A robot's swivel ends its travel against a crush tube threaded on a steel rod. Plates at its ends tie it to a grey iron bed. In a crash the rod pulls one plate against the end of the bed with 85 kN.

From the rod's axis, facing one end (the other is mirrored):
- The 38 mm rod has an M16 thread in its end and stands 4 mm out of the bed.
- Bed metal to press on: everything lower than 32 mm below the axis, and a wall from 33 mm to the left, up to 17 mm above the axis.
- Floor 58 mm below, from 53 mm left to 42 mm right. A pin passes 32 mm above.
- M10 threads in the bed: 45 mm below, at 7 mm left and 13 mm right.
- The 44.45 mm crush tube bears on the inner face.
- The iron must not be pulled.
- 600 a year; replaced after a crash.

The rod pulls above the iron that supports the plate, so the plate bends. Taken as a cantilever 32 mm long, 69 mm wide and 24 mm thick, it sees 85,000 × 32 / (69 × 24² / 6) = 410 MPa. Plain structural steel would yield, so I mill it from hardened and tempered 42CrMo4.

The outline is 69 × 84 mm. It stands on the floor, reaches 43 mm left to overlap the wall by 10 mm, and ends 26 mm above the axis, under the sweeping pin. The upper right corner is rounded to 20 mm.

A 17.5 mm hole passes the M16 screw. On both faces it opens into a 38 mm recess, 4 mm deep: the inner one centres the rod, the outer one sinks part of the screw's head. That leaves 16 mm of steel under the head. With both faces alike, one plate fits either end. Two 11 mm holes below take M10 studs. The crash force goes into the bed as pressure, but the rod pulls 8 mm outside the line from the top of the wall to the right end of the iron's upper edge under the plate. So the plate tips over that line, and its foot pulls on the studs. They lie 31 and 18 mm behind the line and take 85,000 × 8 / (31 + 18) = 14 kN each, if the rod's stiffness is left out.

Screws in the bed's M10 threads would pull the iron with that force, which it must not bear. So I ask the bed's designer to replace the threads with two 12 mm holes in the same places, drilled from both ends right through its length of 256 mm. They leave 7 mm of iron above them. M10 studs of class 8.8, 330 mm long, run through them and both plates, with a washer and a nut at each end. Tightened to 25 kN each, they hold the foot down against the 14 kN, and the iron is only pressed.

The part in FreeCAD (millimetres):

```python
"""Stop plate."""

import math
import FreeCAD as App
import Part
from FreeCAD import Vector

CLEARANCE = {3: 3.4, 4: 4.5, 5: 5.5, 6: 6.6, 8: 9, 10: 11, 12: 13.5, 16: 17.5, 20: 22}
LEAD_ANGLE = 30
STOP_Z = 178
STOP_ROD = 38
STOP_PLATE_T, STOP_PLATE_Z, STOP_SINK, STOP_STUDS = 24, 120, 4, ((-7, -45), (13, -45))  # the studs tie plate to plate through the bed; their places count from the rod
Z = Vector(0, 0, 1)


def block(start, end, corners):
    """Extrudes an outline through corners (u, v, radius) along z."""
    points = [Vector(u, v, start) for u, v, r in corners]
    solid = Part.Face(Part.makePolygon(points + points[:1])).extrude(Z * (end - start))
    for u, v, r in corners:
        middle = Vector(u, v, (start + end) / 2)
        edges = [e for e in solid.Edges if e.CenterOfMass.distanceToPoint(middle) < 0.001]
        solid = solid.makeFillet(r, edges)
    return solid


def clear(places, size, depth):
    return [Part.makeCylinder(CLEARANCE[size] / 2, depth + 2, Vector(x, y, -1)) for x, y in places]


def seat(floor, top, d, lead):
    """A machined round seat: all metal within d, from the floor out to the top, is cut away."""
    way = Z * math.copysign(1, floor - top)  # into the metal
    mouth = d + 2 * lead * math.tan(math.radians(LEAD_ANGLE))
    lead_in = Part.makeCone(mouth / 2, d / 2, lead, Z * top, way)
    return lead_in.fuse(Part.makeCylinder(d / 2, abs(floor - top) - lead, Z * top + way * lead, way))


STOP_PLATE = [(-43, STOP_PLATE_Z - STOP_Z, 2), (26, STOP_PLATE_Z - STOP_Z, 4), (26, 26, 20), (-18, 26, 10), (-43, 14, 3)]
STOP_PLATE_SINKS = [seat(STOP_PLATE_T - STOP_SINK, STOP_PLATE_T, STOP_ROD, lead=0.5), seat(STOP_SINK, 0, STOP_ROD, lead=0.5)]  # for the rod, and for its screw's head
STOP_PLATE_BORES = clear([(0, 0)], 16, STOP_PLATE_T) + clear(STOP_STUDS, 10, STOP_PLATE_T)

plate = block(0, STOP_PLATE_T, STOP_PLATE)
for cutter in STOP_PLATE_BORES + STOP_PLATE_SINKS:
    plate = plate.cut(cutter)

result = plate.removeSplitter()
Part.show(result)
```
